- Bearing block for the free end of a vacuum robot's brush roller. It comes out with the roller for cleaning and must not spin.
- Datum: the roller's axis, and the plane of the bush's open end; depths run away from the roller.
- Bush: sintered bronze, 6 mm outside, 6 mm long, for a 3 mm steel pin whose tip lies 7.5 mm deep.
- Seat: a square pocket, half in the roller's housing and half in a removable guard, 12.4 mm wide and 12.15 mm high. It runs from 0.5 to 10.8 mm deep.
- The turning roller's end face is 0.5 mm in front of the datum plane.
- Forces: 10.5 N across the axis in a jam, and light end thrust from the pin.
- Hair and dust try to get in. Owners handle it.
- Yearly need: 60,000.

A square block can't turn in a square pocket, so it needs no key or screw. I make it 12 × 12 mm with corners of 3 mm radius and 10.5 mm long. That leaves 0.2 mm a side in width and a little under 0.1 mm in height, enough to drop in by hand.

ABS is stiff enough: 10.5 N on a 6 × 6 mm bush is 0.3 MPa. It is moulded with its parting at the mouth.

The bush is pressed into a 5.95 mm bore. Only the inner 2.8 mm is parallel and grips fully; from there the bore opens toward the mouth, so the core pin draws and the bush starts straight. Behind the bush a narrower recess, 4 mm wide, ends 7.8 mm deep, 0.3 mm past the pin's tip. Its floor takes the roller's end thrust and shuts the bearing against hair from behind.

The model, in CadQuery:

```python
"""Idle cap. Carries the bush."""

import math
import cadquery as cq

DRAFT, LAND = 0.5, 2.8  # a bore that fits is parallel for LAND, and drafted from there
TIGHT = 0.05
LEAD = 0.3  # chamfer at the mouth of a bore
IDLE_CAP = 12
IDLE_CAP_X = (-87, -76.5)


def narrowing(depth, draft):
    """What a drafted wall moves sideways over the depth."""
    return depth * math.tan(math.radians(draft))


length = IDLE_CAP_X[1] - IDLE_CAP_X[0]
outline = cq.Sketch().rect(IDLE_CAP, IDLE_CAP).vertices().fillet(3)
cap = cq.Workplane("XY").placeSketch(outline).extrude(length, taper=DRAFT)

# The seat is of exact size at its far end, and opens toward the mouth
seat = (6 - TIGHT) / 2
land = 6 - LAND
bore = (
    cq.Workplane("XZ")
    .polyline(
        [
            (0, 0),
            (seat + narrowing(land, 2 * DRAFT), 0),
            (seat, land),
            (seat, 6),
            (2, 6),
            (2 - narrowing(1.8, DRAFT), 7.8),  # the floor takes the pin's thrust
            (0, 7.8),
        ]
    )
    .close()
    .revolve(360, (0, 0), (0, 1))
)
lead_in = cq.Workplane(obj=cq.Solid.makeCone(3 + LEAD, 3 - 0.1, LEAD + 0.1))

result = cap.cut(bore).cut(lead_in)
```
